On a vacuum lifter's cross arms, which are 50.8 mm square with 5 mm corner radii, this holder lets a suction cup or a parking leg be moved by hand and clamped. An M10 knob presses on one side of the arm through a nut with a 12.3 mm collar. The opposite side carries either an upright guide, 28.6 mm in diameter and 60 mm long with its axis 44.5 mm from the arm's centre, or a leg holder 60.3 mm wide and 60 mm high.

The cup pulls its guide down with 740 N in work and 1.23 kN in the proof test. The cup's own joint tolerates 14° of tilt. Each lifter has twelve, so 2,400 are needed a year.

A length of square tube is already a slide, so this part is a saw cut and one hole. S235 tube of 60.325 x 4 mm has a 52.3 mm bore, 0.76 mm clear of the arm on each side. That is loose enough to slide by hand over a coated arm. The roll it allows, about 2.2° (1.53 mm over the 40.8 mm of flat between the arm's rounded corners), is small against the cup's 14°.

Half the tube's width, 30.2 mm, plus the guide's radius puts the cup axis at 44.5 mm, with the guide lying directly on the flat wall. A length of 65 mm backs the whole width of either attachment.

The 12.5 mm hole, through one wall at mid-length, centres the nut's collar and lets the knob's stud reach the arm. Cup and leg use the same piece.

The part in CadQuery (millimetres):

```python
"""Slider."""

import cadquery as cq

SLIDER = (60.325, 4, 6)
SLIDER_L = 65
CLAMP_HOLE = 12.5
X = cq.Vector(1, 0, 0)


def rounded_bar(across, radius, length):
    return (
        cq.Workplane("XZ")
        .rect(across, across)
        .extrude(length / 2, both=True)
        .edges("|Y")
        .fillet(radius)
    )


def tube(size, length):
    across, wall, radius = size
    return rounded_bar(across, radius, length).cut(
        rounded_bar(across - 2 * wall, radius - wall, length)
    )


def wall_hole(at, way, d, wall):
    """A drilled hole through one wall, from its outer face inward."""
    return cq.Workplane(cq.Plane(origin=at, normal=way)).circle(d / 2).extrude(wall + 0.5)


slider = tube(SLIDER, SLIDER_L).cut(
    wall_hole((-SLIDER[0] / 2, 0, 0), X, CLAMP_HOLE, SLIDER[1])
)

result = slider
```
